In a small outrunner motor the shaft joins the turning bell to two ball bearings of 3 mm bore and 4 mm width. With zero at the lower bearing's underside, the upper bearing's top is at 16.5 mm. The bearings' inner rings are 4.5 mm across, and only they may be touched. The bell's cap has a 3.985 mm hole, 8 mm deep, whose mouth must stand at 19 mm. A 2.3 mm E-clip, 0.6 mm thick, and a 0.3 mm shim go under the lower bearing, with 0.05 mm of play. The propeller pulls the bell upward with 7.7 N at 7,100 rpm, but its torque doesn't pass through this part. The bell must come off for service without force on the balls. We use 120,000 a year outdoors.

At 120,000 a year a stepped pin is best headed from wire, which makes the thick end without turning it all down. I use stainless steel 420, hardened to about 50 HRC and ground on both diameters.

The journal is 2.99 mm, so it slides through the inner rings and the bell lifts out by hand once the clip is off. Above the bearings the shaft steps to 4 mm. That step rests on the upper inner ring and stays inside its 4.5 mm. A cone then widens to a 5.4 mm collar, whose top at 19 mm stops the cap and sets the bell's height. The last 6.5 mm, 4 mm thick, is pressed into the cap with 0.015 mm of interference.

The clip's groove is 2.3 mm across at its bottom. Its 4.2 mm² carries 7.7 N at under 2 MPa. The whole shaft is 27.5 mm long.

CAD program (CadQuery, mm):

```python
"""Motor shaft. z = 0 at its lower end, 2 mm below the lower bearing's underside."""

import cadquery as cq

BASE_CHANNEL_DEPTH = 2
STATOR_H = 12
STATOR_Z = 6.5
STATOR_TOP = STATOR_Z + STATOR_H
BEARING_BORE = 3
JOURNAL_D = BEARING_BORE - 0.01
CAP_CEILING = 21
SHAFT_HEAD_D = 4
SHAFT_BOTTOM = 0
SHAFT_TOP = 27.5
COLLAR_D, COLLAR_T = 5.4, 1  # the cap is pressed down onto the shaft's collar, which sets the bell's height
CLIP_GROOVE, CLIP_T = 2.3, 0.6  # DIN 6799 2.3
SHIM_T = 0.3
END_PLAY = 0.05
CLIP_Z = BASE_CHANNEL_DEPTH - SHIM_T - CLIP_T - END_PLAY


def turning(points):
    """The half section of a round piece, from (radius, z) points."""
    return cq.Workplane("XZ").polyline(points).close()


LEAD_IN = 0.3


def shaft_section():
    journal, head, groove, c = JOURNAL_D / 2, SHAFT_HEAD_D / 2, CLIP_GROOVE / 2, LEAD_IN
    low = [(0, SHAFT_BOTTOM), (journal - c, SHAFT_BOTTOM), (journal, SHAFT_BOTTOM + c), (journal, CLIP_Z), (groove, CLIP_Z), (groove, CLIP_Z + CLIP_T + 0.05), (journal, CLIP_Z + CLIP_T + 0.05)]
    collar = [(head, STATOR_TOP), (COLLAR_D / 2, CAP_CEILING - COLLAR_T), (COLLAR_D / 2, CAP_CEILING), (head, CAP_CEILING)]
    return low + [(journal, STATOR_TOP), *collar, (head, SHAFT_TOP - c), (head - c, SHAFT_TOP), (0, SHAFT_TOP)]


shaft = turning(shaft_section()).revolve(360, (0, 0, 0), (0, 1, 0))

result = shaft
```
